- Hangs a NEMA 17 stepper on the outside of an engraver's frame, in line with its lead screw.
- Datum: the motor's axis. Motor face 42.3 mm square; four M3 threads on a 31 mm square; pilot 22 mm across and 2 high.
- Frame: a flat 20 mm wide profile, parallel to the motor's face. Its middle runs 30 mm from the axis and has a slot for M5 slot nuts.
- The bench lies 40 mm from the axis, on the profile's side.
- Thrust along the axis reaches 100 N either way, and torque 0.22 N m. The motor weighs 0.22 kg.
- The motor's place must be adjustable by a few tenths of a millimetre.
- Dry room, no paint that chips.
- 6,000 pieces a year.

Thrust decides the thickness. 100 N acts 30 mm from the frame's screws and bends the plate with 3,000 N mm. At the screw line two 5.5 mm holes leave 31 mm of the 42 mm width. At 3 mm thick the stress is 3,000 / (31 x 3² / 6) = 65 MPa. At 2 mm it would be 145, about where DC01 may begin to yield.

Everything else is flat: one outline, 42 x 60 mm, and seven holes. A laser cuts that from sheet with no tooling and no bend. The lower edge is 39 mm from the axis, 1 mm above the bench.

The pilot's hole is 22.3 mm, and the motor's screws have 3.4 mm holes. The two M5 screws stand 31 mm apart in holes of 5.5 mm. This play and the slot let the motor be set to its screw before tightening.

Tumbling rounds the edges, and nickel plating keeps off rust.

The part in build123d (millimetres):

```python
"""Motor plate. NEMA 17 face about the origin; the tail toward -y is screwed to the frame."""

from build123d import *

MODULE = 20
HALF = MODULE / 2
M5_HOLE = 5.5
M3_HOLE = 3.4
AXIS_H = 20
MOTOR_HOLES = 31
PILOT_D = 22
PLATE_W, PLATE_L, PLATE_T, PLATE_R = 42, 60, 3, 1
PLATE_REACH = AXIS_H + HALF
SIDES = (-1, 1)
MOTOR_CORNERS = [(sx * MOTOR_HOLES / 2, sy * MOTOR_HOLES / 2) for sx in SIDES for sy in SIDES]
PLATE_HOLES = [(s * MOTOR_HOLES / 2, -PLATE_REACH) for s in SIDES]
PLATE_PILOT_D = PILOT_D + 0.3

with BuildPart() as plate:
    with BuildSketch():
        with Locations((0, PLATE_W / 2)):
            RectangleRounded(PLATE_W, PLATE_L, PLATE_R, align=(Align.CENTER, Align.MAX))
        Circle(PLATE_PILOT_D / 2, mode=Mode.SUBTRACT)
        with Locations(*MOTOR_CORNERS):
            Circle(M3_HOLE / 2, mode=Mode.SUBTRACT)
        with Locations(*PLATE_HOLES):
            Circle(M5_HOLE / 2, mode=Mode.SUBTRACT)
    extrude(amount=PLATE_T)

result = plate.part
```
